This part carries the turning camera turret on the crawler's deck. Datum: the pan axis and the deck's top face.

The deck is printed nylon and has a 48.4 hole, a recess for a 48 x 2 O-ring at its top edge, and four M3 threads on a 31 radius at 45°. The turret's spindle runs in two 6805 bearings (25 x 37 x 7) with 10 between them; the upper one's top is 5 below the deck. Above it the spindle has a 28 land for a 28 x 35 x 5 lip seal, and from 4 above the deck a flange 42 across turns. The turret's hollow underside leaves 72 in diameter.

Underneath, a servo plate with a 48 H7 seat, 2 deep, closes the bearings in and sets a gear mesh, so it must be centred on the bearings. It has four holes for M2.5 on a 21.25 radius at 45°.

Worst load: 125 N sideways, 88 above the deck. Wet outside. 100 a year.

The bearings, the seal and the servo plate must share one axis, and a printed deck can't hold that. So the housing is turned from 6061 aluminium, with pilot, bearing seat and seal seat cut in one chucking.

The load acts 96.5 mm above the upper bearing's middle. With 17 mm between the bearings, that one takes 125 × 113.5 / 17 = 835 N, well under its static rating.

The bearing seat is 36.98 mm, a light press, and 24.1 mm deep for a 24 mm stack, up to a shoulder made by the 35 mm seal bore. A lip above the seal leaves a 30 mm hole round the 28 mm land, which shields the seal.

The flange is 69 mm across and 3 mm thick: it takes the four deck screws, presses the O-ring, and stays 1 mm under the turning flange. The lower end is turned to a 47.98 mm pilot, 3 mm long, that centres the servo plate. Its four M2.5 threads lie in the 5.5 mm wall. Black anodising, with the seats masked, resists the wet.

The part in build123d (millimetres):

```python
"""Pan housing."""

import math
from build123d import *

PAN_BEARING, PAN_SEAL, PAN_SEAT = (25, 37, 7), (28, 35, 5), 36.98  # N7
HOUSING_D, HOUSING_L, HOUSING_FLANGE_D, HOUSING_FLANGE_T, HOUSING_LIP = 48, 29.1, 69, 3, 1.5
HOUSING_SCREW_R = 31
PLATE_SCREW_R = 21.25
PLATE_TAP_L = 6.5
PLATE_DRILL_L = 8
PILOT_D = 47.98
PILOT_L = 3
PAN_SHOULDER = -5
HORN_SCREW_R = 7
CLEAR = {2: 2.3, 2.5: 2.9, 3: 3.4, 4: 4.5}
DOWN = (Align.CENTER, Align.CENTER, Align.MAX)
FLIP = Rot(180, 0, 0)


def circle_of(radius, angles):
    return [(radius * math.cos(math.radians(a)), radius * math.sin(math.radians(a))) for a in angles]


DIAGONALS = (45, 135, 225, 315)
HOUSING_HOLES, PLATE_HOLES, HORN_HOLES = (circle_of(r, DIAGONALS) for r in (HOUSING_SCREW_R, PLATE_SCREW_R, HORN_SCREW_R))


def bores(places, d, depth, lead=0):
    """Flat-bottomed holes down from each place, with a lead-in."""
    with Locations(*places):
        Cylinder(d / 2, depth, align=DOWN, mode=Mode.SUBTRACT)
        if lead:
            Cone(d / 2, d / 2 + lead, lead, align=DOWN, mode=Mode.SUBTRACT)


def turned(*outline, mode=Mode.ADD):
    """Revolves an outline of (diameter, z) about z."""
    with BuildSketch(Plane.XZ) as half:
        Polygon(*[(d / 2, z) for d, z in outline], align=None)
    revolve(half.sketch, Axis.Z, mode=mode)


HOUSING_OUTSIDE = [(PILOT_D - 1, -HOUSING_L), (PILOT_D, 0.5 - HOUSING_L), (PILOT_D, PILOT_L - HOUSING_L), (HOUSING_D, PILOT_L + 1 - HOUSING_L), (HOUSING_D, 0), (HOUSING_FLANGE_D, 0)]
HOUSING_BORE = [(PAN_BEARING[1] + 1, -HOUSING_L), (PAN_SEAT, 0.5 - HOUSING_L), (PAN_SEAT, PAN_SHOULDER), (PAN_SEAL[1], PAN_SHOULDER),
                (PAN_SEAL[1], HOUSING_LIP), (PAN_SEAL[0] + 2, HOUSING_LIP), (PAN_SEAL[0] + 2, HOUSING_FLANGE_T)]

with BuildPart() as housing:
    turned(*HOUSING_BORE, (HOUSING_FLANGE_D, HOUSING_FLANGE_T), *HOUSING_OUTSIDE[::-1])
    bores([(x, y, HOUSING_FLANGE_T) for x, y in HOUSING_HOLES], CLEAR[3], HOUSING_FLANGE_T)
    bores([Pos(x, y, -HOUSING_L) * FLIP for x, y in PLATE_HOLES], 2.5, PLATE_TAP_L)
    bores([Pos(x, y, -HOUSING_L) * FLIP for x, y in PLATE_HOLES], 2.05, PLATE_DRILL_L)

result = housing.part
```
